Design the upper shell of a round robot vacuum. Millimetres from its centre on the floor, y forward.

- Chassis rim: z 32, radius 150 behind y -3.5 and 144 ahead. Six screw sockets, 6.1 wide, have floors at z 41, at (±62, 114), (±95, 36), (±88, -96). Its wheel arches reach up to z 52.8.
- Bumper: slides back 3.5; flange from radius 138 outward, underside at z 55.9. Arms reach it through the shell at x ±43 to ±50, z 41 to 46.
- Lid: radius 134, top at z 58, cut off at y 68 and to radius 48.5 round the turret. It opens 100° on two 2 mm pins at y 65.2, z 53.8, x ±80 to ±112, held in lugs 8 wide at x ±89.8 and ±102.2. Its hook catches an edge at y -127, z 40.5. Its pull tab, 26 wide, reaches y -142, underside at z 56.
- Lift-out bin: 134 wide, y -38 to 31.5, passing through the shell. Its neck, 54 wide, reaches over the fan at y -85, underside at z 41. Ears to lift it by reach x ±33 at y -55. Its cover's rim stands out 1.2 all round from z 50.9 up, with a tab, 14 wide, that reaches x 78.6 at y -25. The fan's collar, 45.2 wide, rises to z 37.5.
- Turret: 75 across at y 84, foot at z 53.5. Two lugs, 1.95 thick, radius 39.7, lock by a 22° twist; a 2.6 mm screw from below at y 51 secures it. Inside it the shell carries the key board, underside at z 58.6, on screws at x ±18, y 84; its leads drop through the shell at y 72.

Hand loads only; 100,000 a year.

The shell has to be cover, hinge, catch and bin well at once, so it is one ABS moulding with 2 mm outer walls. Behind the finger recess for the lid's tab the wall is about 3.8 mm thick, and may show a sink mark.

The lid sits on a ledge at z 55. Outside it, five pads rise to z 55.8 and leave the bumper's flange about 0.1 mm. The bin's well leaves 2 mm round the bin's walls, and about 0.8 mm round its cover's rim. It is open below the deep part and has a floor under the neck, with room for fingers beside it.

Each hinge pin drops into three cradles 4 mm wide. The middle one has a springy jaw with a 0.6 mm barb, so the lid snaps in without screws. The front deck's edge stops the lid at 100°.

The barbs and the bayonet are undercuts. Openings in the floor beneath them let the mould's core reach up, with shut-off faces at 3° under the barbs, so the tool needs no slides.

Six bosses, about 5.6 mm at their ends, take screws from below, so none shows on top.

The part in FreeCAD (millimetres):

```python
"""Top shell."""

import math
import FreeCAD as App
import Part
from FreeCAD import Vector

DRAFT = 0.6
SHUT_OFF = 3  # draft where the mould's halves shut on each other
WALL = 2  # chassis, top shell, bumper and lid
THIN = 1.6  # inner walls and small mouldings
INSIDE_R = THIN / 2  # where walls meet
PLAY = 0.2  # running fits, on the diameter
BODY_R = 150
FRONT_R = 144  # the wall behind the bumper
RIM_END_Y = -3.5  # where the rear rim ends
EDGE_R = 3  # top edge of rim and bumper
Z_SEAM = 32  # between chassis and top shell
Z_LEDGE = 55  # under lid and bumper
Z_DECK = 57.5
Z_TOP = 58
Z_CEILING = Z_LEDGE - WALL
DECK_R, DECK_EDGE_R = 133, 2
SHELL_SCREWS = [(side * x, y) for x, y in ((62, 114), (95, 36), (88, -96)) for side in (-1, 1)]
Z_TOWER = 41  # where the shells' bosses meet
SCREW_L = 8
BIG_PILOT = 2
BIG_HOLE = 2.9
BIG_BOSS = 5.6
SMALL_PILOT = 1.7
SMALL_BOSS = 4.8
PIN_D = 2
LID_R = 134
LID_GAP = 0.6
LID_NOTCH_R = 48.5
COLLAR_R = LID_NOTCH_R - 0.8
RECESS_W, RECESS_R, Z_RECESS = 31, 146, 52.5  # finger recess under the tab
HINGE_X, HINGE_Y, HINGE_Z = 96, 65.2, 53.8
LID_OPEN = 100
LUG_W = 8
BRIDGE_W, BRIDGE_R = 4, 2.1  # the pins' cradles
KEEPER_BARB = 0.6
TROUGH_X, TROUGH_Y0, Z_TROUGH = 41.7, 61.5, 48.9  # the lid's front edge dips into it
TROUGH_Y1 = HINGE_Y + (Z_TOP - HINGE_Z - (Z_DECK - HINGE_Z) * math.cos(math.radians(LID_OPEN))) / math.sin(math.radians(LID_OPEN))  # the deck's edge stops the open lid, and leaves it a gap of 2 to swing in
CATCH_Y, Z_CATCH, CATCH_LEAD = -127, 40.5, 6  # the edge that the hook holds under
HOOK_W = 10
TURRET_Y = 84
TURRET_R = 37.5
Z_TURRET = 53.5
SLOT_ANGLE, SLOT_SPAN, SLOT_R = 19, 16, 40  # bayonet entries beside the turret
TWIST = 22
LOCK_Y = -33  # lock screw, from the turret's centre
KEY_HOLE_X = 18
Z_KEY = 58.6
KEY_SOCKET_Y = -12
LEAD_HOLE = (16, 10)  # under that socket
GLIDE_ANGLES, GLIDE_R = (8, 45, 90, 135, 172), 140.5  # pads under the flange
PIVOT_Y = 125
Z_PADDLE = 41
PADDLE_H = 5
NOSE_X = 46
FAN_Y = -85
EYE_R = 21
BIN_X, BIN_Y0, BIN_Y1, BIN_CORNER, NECK_R = 67, -38, 31.5, 5, 27
COVER_LIP = 2.5
Z_BIN_TOP = 53.4
EAR_Y = -55
PEEL_Y, PEEL_L, PEEL_W = -25, 10, 14  # the cover is pulled off by this tab
WELL_GAP = 2
Z_WELL_FOOT, Z_SCOOP, SCOOP_L, SCOOP_W = 42, 35.6, 22, 24


def polar(r, angle, about=(0, 0)):
    return about[0] + r * math.cos(math.radians(angle)), about[1] + r * math.sin(math.radians(angle))


def lean(height, draft=DRAFT):
    """How far a drafted wall leans in over a height."""
    return abs(height) * math.tan(math.radians(draft))


def contour(corners):
    """A closed wire through corners (x, y); a third number rounds that corner."""
    bends = []
    for i, (x, y, *radius) in enumerate(corners):
        corner = Vector(x, y, 0)
        if radius and radius[0]:
            r = radius[0]
            back = (Vector(*corners[i - 1][:2], 0) - corner).normalize()
            ahead = (Vector(*corners[(i + 1) % len(corners)][:2], 0) - corner).normalize()
            half = back.getAngle(ahead) / 2
            middle = (back + ahead).normalize()
            reach = r / math.tan(half)
            bends.append((corner + back * reach, corner + middle * (r / math.sin(half) - r), corner + ahead * reach))
        else:
            bends.append((corner,))
    edges = []
    for i, bend in enumerate(bends):
        start = bends[i - 1][-1]
        if (bend[0] - start).Length > 1e-6:
            edges.append(Part.LineSegment(start, bend[0]).toShape())
        if len(bend) == 3:
            edges.append(Part.Arc(*bend).toShape())
    return Part.Wire(edges)


def shrunk(plan, d):
    """A counterclockwise plan of corners (x, y, radius), its sides moved in by d."""
    corners = []
    for i, (x, y, r) in enumerate(plan):
        corner = Vector(x, y, 0)
        back = (corner - Vector(*plan[i - 1][:2], 0)).normalize()
        ahead = (Vector(*plan[(i + 1) % len(plan)][:2], 0) - corner).normalize()
        turn = back.cross(ahead).z
        moved = corner + (ahead - back) * (d / turn)
        corners.append((moved.x, moved.y, r - math.copysign(d, turn) if r else 0))
    return corners


def oblong(x0, x1, y0, y1, corner=0, grow=0):
    r = corner + grow if corner else 0
    return [(x0 - grow, y0 - grow, r), (x1 + grow, y0 - grow, r), (x1 + grow, y1 + grow, r), (x0 - grow, y1 + grow, r)]


def prism(plan, z0, z1, draft=DRAFT):
    """A plan extruded from z0 to z1; the draft narrows it on the way."""
    if not draft:
        return Part.Face(contour(plan).translated(Vector(0, 0, min(z0, z1)))).extrude(Vector(0, 0, abs(z1 - z0)))
    start = contour(plan).translated(Vector(0, 0, z0))
    end = contour(shrunk(plan, lean(z1 - z0, draft))).translated(Vector(0, 0, z1))
    return Part.makeLoft([start, end], True, True)


def discs(d, centres, z0, z1, draft=DRAFT):
    """Round prisms from z0 to z1."""
    r, height, way = d / 2, abs(z1 - z0), Vector(0, 0, 1 if z1 > z0 else -1)
    if not draft:
        return [Part.makeCylinder(r, height, Vector(x, y, z0), way) for x, y in centres]
    return [Part.makeCone(r, r - lean(height, draft), height, Vector(x, y, z0), way) for x, y in centres]


def sector(r0, r1, a0, a1, z0, z1):
    wedge = Part.makeCylinder(r1, z1 - z0, Vector(0, 0, z0), Vector(0, 0, 1), a1 - a0)
    return wedge.cut(Part.makeCylinder(r0, z1 - z0, Vector(0, 0, z0))).rotated(Vector(0, 0, 0), Vector(0, 0, 1), a0)


def pilots(d, centres, z_mouth, z_end):
    """Drafted holes for tapping screws."""
    return discs(d + lean(SCREW_L), centres, z_mouth, z_end)


def cup(body, z, r):
    """A body whose edges at z are rounded."""
    return body.makeFillet(r, [e for e in body.Edges if abs(e.CenterOfMass.z - z) < 0.01])


def both_sides(*shapes):
    return [*shapes, *(shape.mirror(Vector(0, 0, 0), Vector(1, 0, 0)) for shape in shapes)]


def turned(*profile):
    """A body of revolution about z, from points (r, z); a third number rounds that corner."""
    section = Part.Face(contour(profile).rotated(Vector(0, 0, 0), Vector(1, 0, 0), 90))
    return section.revolve(Vector(0, 0, 0), Vector(0, 0, 1), 360)


def drum(r, z0, z1, edge=0):
    """A drafted cylinder of radius r at z0, its edge at z1 rounded."""
    return turned((0, z0), (r, z0), (r - lean(z1 - z0), z1, edge), (0, z1))


def along_x(section, x0, x1):
    """A section in (y, z), extruded from x0 to x1."""
    place = App.Placement(Vector(x0, 0, 0), App.Rotation(Vector(1, 1, 1), 120))
    return Part.Face(section).transformed(place.toMatrix()).extrude(Vector(x1 - x0, 0, 0))


def along_y(section, y0, y1):
    """A section in (x, z), extruded from y0 to y1."""
    place = App.Placement(Vector(0, y0, 0), App.Rotation(Vector(1, 0, 0), 90))
    return Part.Face(section).transformed(place.toMatrix()).extrude(Vector(0, y1 - y0, 0))


def arch(centre, z, r, z_foot):
    """A section with a round top about (centre, z) and drafted legs down to z_foot."""
    left, right = polar(r, 180 - DRAFT, (centre, z)), polar(r, DRAFT, (centre, z))
    flare = lean(right[1] - z_foot)
    left, right = Vector(*left, 0), Vector(*right, 0)
    top = Part.Arc(right, Vector(centre, z + r, 0), left).toShape()
    legs = Part.makePolygon([left, Vector(left.x - flare, z_foot, 0), Vector(right.x + flare, z_foot, 0), right])
    return Part.Wire([top, *legs.Edges])


def rear_rim(inset):
    """All that lies behind the ends of the rear rim."""
    return oblong(-2 * BODY_R, 2 * BODY_R, -2 * BODY_R, RIM_END_Y - inset)


def tub(inset, z0, z1, front_edge, rear_edge, z_front):
    """The top shell's outside, less inset: full radius behind the bumper's ends, set back behind the bumper."""
    rear = drum(BODY_R - inset, z0, z1, rear_edge).common(prism(rear_rim(inset), z0, z1))
    return rear.fuse(drum(FRONT_R - inset, z0, z_front, front_edge)).removeSplitter()


KNUCKLE_PITCH = LUG_W + BRIDGE_W + 2 * PLAY
BRIDGE_XS = [HINGE_X + k * KNUCKLE_PITCH for k in (-1, 0, 1)]
KEY_SCREWS = [(-KEY_HOLE_X, 0), (KEY_HOLE_X, 0)]


def chamber_plan(grow=0):
    return oblong(-BIN_X, BIN_X, BIN_Y0, BIN_Y1, BIN_CORNER, grow)


def neck_plan(grow=0):
    """The shallow part of the bin's well: the neck, with room for a finger under each ear."""
    wide, neck, corner = NECK_R + SCOOP_L + grow, NECK_R + grow, BIN_CORNER + grow
    y0, y1, end = EAR_Y - SCOOP_W / 2 - grow, BIN_Y0 + 10 + grow, FAN_Y - neck
    sharp = 0.001  # the draft widens this radius on the way down
    return [(-wide, y1, corner), (-wide, y0, corner), (-neck, y0, sharp), (-neck, end, neck),
            (neck, end, neck), (neck, y0, sharp), (wide, y0, corner), (wide, y1, corner)]


def neck_well(grow=0):
    return cup(prism(neck_plan(WELL_GAP + grow), Z_LEDGE, Z_SCOOP - grow), Z_SCOOP - grow, INSIDE_R + grow)


def peel_plan(grow=0):
    """The tab of the bin's cover."""
    return oblong(BIN_X - PEEL_L, BIN_X + THIN + PEEL_L, PEEL_Y - PEEL_W / 2, PEEL_Y + PEEL_W / 2, 4, grow)


def peel_recess(grow=0):
    return prism(peel_plan(WELL_GAP + grow), Z_LEDGE, Z_BIN_TOP - COVER_LIP - 1 - grow)


def trough(grow=0):
    """The right trough of the lid's hinge; its ends slope."""
    inner, outer, low = TROUGH_X - grow, math.sqrt((LID_R + LID_GAP) ** 2 - TROUGH_Y0 ** 2) + grow, Z_DECK - 12
    room = cup(prism(oblong(0, BODY_R, TROUGH_Y0, TROUGH_Y1, grow=grow), Z_DECK, Z_TROUGH - grow), Z_TROUGH - grow, INSIDE_R + grow)
    ends = contour([(inner, Z_DECK), (inner + 5.4, low), (outer - 3.6, low), (outer, Z_DECK)])
    return room.common(along_y(ends, 0, BODY_R))


def finger_recess():
    room = prism(oblong(-RECESS_W / 2, RECESS_W / 2, -RECESS_R - 0.6, -LID_R + 3, 4), Z_TOP, Z_RECESS, 8)
    return room.common(drum(RECESS_R, Z_TOP, Z_RECESS))


def hook_funnel(grow=0):
    """It leads the lid's hook in, which clicks under its rear edge."""
    return prism(oblong(-HOOK_W / 2 - 1, HOOK_W / 2 + 1, CATCH_Y, CATCH_Y + 4, grow=grow + lean(Z_LEDGE - Z_CATCH, CATCH_LEAD)), Z_LEDGE, Z_CATCH, CATCH_LEAD)


def bayonet_room(start):
    """Under the deck, for one lug of the turret."""
    z0, z1 = Z_TURRET - WALL, Z_DECK - WALL
    room = drum(SLOT_R + 2.5, z0, z1).cut(discs(2 * (TURRET_R - 1), [(0, 0)], z1, z0))
    wedge = [(0, 0, 0), (*polar(2 * SLOT_R, start - SLOT_SPAN / 2 - 1), 0), (*polar(2 * SLOT_R, start + TWIST + SLOT_SPAN / 2), 0)]
    return room.common(prism(wedge, z0, z1)).translated(Vector(0, TURRET_Y, 0))


def cradle_sides(x, draft):
    return prism(oblong(x - BRIDGE_W / 2, x + BRIDGE_W / 2, 0, BODY_R, grow=lean(WALL / 2, draft)), Z_TROUGH - WALL, Z_TOP, draft)


def hinge_cradles():
    """The right hinge pin drops into three slots, which the ledge backs against the stop's load. The middle one has no floor, and its front jaw is a barbed spring."""
    r, foot, top = (PIN_D + PLAY) / 2, Z_TROUGH - 0.5, Z_LEDGE - PLAY
    tip = r - KEEPER_BARB
    jaw = [(HINGE_Y + r, foot), (HINGE_Y + BRIDGE_R + 0.1, foot),
           *[(HINGE_Y + y, HINGE_Z + z) for y, z in ((BRIDGE_R, 0.3), (1.5, 1.5), (r - 0.1, 1.85), (tip, 1.35), (tip, r), (r, 0.5))]]
    slot = arch(HINGE_Y, -HINGE_Z, r, -Z_TOP).rotated(Vector(0, 0, 0), Vector(1, 0, 0), 180)
    cradles = []
    for x, draft in zip(BRIDGE_XS, (DRAFT, SHUT_OFF, DRAFT)):
        x0, x1 = x - BRIDGE_W, x + BRIDGE_W
        back = along_x(contour(oblong(TROUGH_Y0 - 0.5, HINGE_Y - r, foot, top)), x0, x1)
        if draft == SHUT_OFF:
            cradle = back.fuse(along_x(contour(jaw), x0, x1))
        else:
            seat = along_x(arch(HINGE_Y, HINGE_Z, BRIDGE_R, foot), x0, x1)
            seat = seat.common(along_x(contour(oblong(0, BODY_R, foot, top)), x0, x1))
            cradle = seat.fuse(back).cut(along_x(slot, x0, x1)).removeSplitter()
        cradles.append(cradle.common(cradle_sides(x, draft)))
    return cradles


def keeper_window():
    """Through the trough's floor under the right jaw's barb, for the mould."""
    r, foot = (PIN_D + PLAY) / 2, Z_TROUGH - WALL
    rear, front = HINGE_Y - r + 0.3, HINGE_Y + r
    section = contour([(rear, foot), (front, foot), (front, Z_TROUGH), (rear + lean(Z_TROUGH - foot, SHUT_OFF), Z_TROUGH)])
    return along_x(section, 0, BODY_R).common(cradle_sides(HINGE_X, SHUT_OFF))


def paddle_window():
    """The right paddle reaches out to the bumper here."""
    top = Z_PADDLE + PADDLE_H + 1
    return prism(oblong(NOSE_X - 5, NOSE_X + 9, PIVOT_Y + 3, BODY_R, grow=lean(top - Z_SEAM, SHUT_OFF)), Z_SEAM, top, SHUT_OFF)


def well_mouth():
    """Under the bin's well, where its shallow part ends."""
    return prism(chamber_plan(WELL_GAP - lean(Z_LEDGE - Z_WELL_FOOT)), Z_WELL_FOOT, Z_SCOOP - THIN, SHUT_OFF)


def deck_plate(r, y0, collar_r, z0, z1):
    """The part of a disc in front of y0, and a collar round the turret."""
    plate = Part.makeCylinder(r, z1 - z0, Vector(0, 0, z0))
    plate = plate.common(Part.makeBox(2 * BODY_R, BODY_R - y0, z1 - z0, Vector(-BODY_R, y0, z0)))
    return plate.fuse(Part.makeCylinder(collar_r, z1 - z0, Vector(0, TURRET_Y, z0))).removeSplitter()


def deck_core(z0, z1):
    """The front deck and the collar round the turret are hollowed from below, to an even wall."""
    return deck_plate(DECK_R - WALL, TROUGH_Y1 + WALL, COLLAR_R - WALL, z0, z1)


def lead_hole():
    y = TURRET_Y + KEY_SOCKET_Y
    return oblong(-LEAD_HOLE[0] / 2, LEAD_HOLE[0] / 2, y - LEAD_HOLE[1] / 2, y + LEAD_HOLE[1] / 2, 2)


def make_top_shell():
    turret, seat_r = (0, TURRET_Y), LID_R + LID_GAP
    key_screws = [(x, TURRET_Y + y) for x, y in KEY_SCREWS]

    below = Part.makeCylinder(BODY_R, Z_LEDGE - WALL / 2 - Z_SEAM, Vector(0, 0, Z_SEAM))
    below = below.fuse(deck_core(Z_CEILING, Z_DECK - WALL / 2)).removeSplitter()

    deck = deck_plate(DECK_R, TROUGH_Y1 - 1, COLLAR_R, Z_LEDGE, Z_DECK)
    deck = deck.common(drum(DECK_R - 0.1, Z_LEDGE, Z_DECK, DECK_EDGE_R))

    room = tub(WALL, Z_SEAM, Z_TOP - WALL, INSIDE_R, EDGE_R - WALL, Z_CEILING)
    room = room.cut(turned((0, Z_CEILING), (seat_r + WALL, Z_CEILING), (seat_r + WALL + 0.05, Z_TOP - WALL, INSIDE_R), (seat_r + 2 * WALL, Z_TOP - WALL), (seat_r + 2 * WALL, Z_TOP), (0, Z_TOP)))
    room = room.fuse(cup(deck_core(Z_CEILING, Z_DECK - WALL), Z_DECK - WALL, INSIDE_R)).removeSplitter()
    room = room.cut(prism(oblong(-RECESS_W / 2, RECESS_W / 2, -BODY_R - 5, -LID_R + 3, 4, THIN), Z_TOP, Z_RECESS - THIN, 8))  # wall of the finger recess

    hanging = hook_funnel(THIN).fuse([
        *both_sides(trough(THIN)),
        *discs(2 * (TURRET_R + PLAY + THIN), [turret], Z_DECK, Z_TURRET - THIN),
        *discs(BIG_BOSS + 0.3, SHELL_SCREWS[:2], Z_DECK, Z_TOWER),
    ]).common(below)

    shell = tub(0, Z_SEAM, Z_TOP, 1, EDGE_R, Z_LEDGE)
    shell = shell.cut(turned((0, Z_LEDGE), (seat_r, Z_LEDGE), (seat_r + 0.1, Z_TOP - 0.4), (seat_r + 0.5, Z_TOP), (0, Z_TOP)))
    glides = discs(4, [polar(GLIDE_R, angle) for angle in GLIDE_ANGLES], Z_LEDGE, Z_TOP - WALL - PLAY, 0)
    shell = shell.fuse([deck, *glides]).removeSplitter()
    shell = shell.cut(room).removeSplitter()
    shell = shell.fuse(prism(chamber_plan(WELL_GAP + THIN), Z_LEDGE, Z_WELL_FOOT)).removeSplitter()
    shell = shell.fuse([neck_well(THIN), peel_recess(THIN)]).removeSplitter()
    shell = shell.fuse(discs(BIG_BOSS + 0.3, SHELL_SCREWS[2:], Z_LEDGE, Z_TOWER)).removeSplitter()
    # where the bin's well and the bosses meet the ceiling
    roots = App.BoundBox(-LID_R, CATCH_Y, Z_CEILING - 0.1, LID_R, TROUGH_Y0, Z_CEILING + 0.1)
    shell = shell.makeFillet(INSIDE_R, [e for e in shell.Edges if roots.isInside(e.BoundBox)])
    shell = shell.fuse(hanging).removeSplitter()

    # bin well, finger recess and catch
    shell = shell.cut(prism(chamber_plan(WELL_GAP), Z_LEDGE, Z_WELL_FOOT))
    shell = shell.cut(well_mouth())
    shell = shell.cut(neck_well())
    shell = shell.cut(discs(2 * (EYE_R + THIN + 0.3), [(0, FAN_Y)], Z_SEAM, Z_SCOOP, 0))  # for the fan's collar
    shell = shell.cut(peel_recess())
    shell = shell.cut(finger_recess())
    shell = shell.cut(hook_funnel()).removeSplitter()

    # hinge
    shell = shell.cut(both_sides(trough()))
    shell = shell.fuse(both_sides(*hinge_cradles())).removeSplitter()
    shell = shell.cut(both_sides(keeper_window()))

    # turret well with its bayonet
    shell = shell.cut(discs(2 * (TURRET_R + PLAY), [turret], Z_DECK, Z_TURRET))
    for start in (SLOT_ANGLE, SLOT_ANGLE + 180):
        shell = shell.cut(bayonet_room(start))
        slot = sector(TURRET_R - 1, SLOT_R, start - SLOT_SPAN / 2, start + SLOT_SPAN / 2, Z_DECK - WALL, Z_DECK)
        shell = shell.cut(slot.translated(Vector(0, TURRET_Y, 0)))
    shell = shell.cut(prism(lead_hole(), Z_TURRET - WALL, Z_TURRET, 0))
    shell = shell.cut(discs(BIG_HOLE, [(0, TURRET_Y + LOCK_Y)], Z_TURRET - WALL, Z_TURRET, 0))
    shell = shell.fuse(discs(SMALL_BOSS, key_screws, Z_TURRET, Z_KEY)).removeSplitter()
    shell = shell.cut(pilots(SMALL_PILOT, key_screws, Z_KEY, Z_TURRET - 0.4))

    shell = shell.cut(both_sides(paddle_window()))
    shell = shell.cut(pilots(BIG_PILOT, SHELL_SCREWS[:2], Z_TOWER, Z_DECK - WALL))
    shell = shell.cut(pilots(BIG_PILOT, SHELL_SCREWS[2:], Z_TOWER, Z_CEILING))
    return shell.removeSplitter()


result = make_top_shell()
Part.show(result)
```
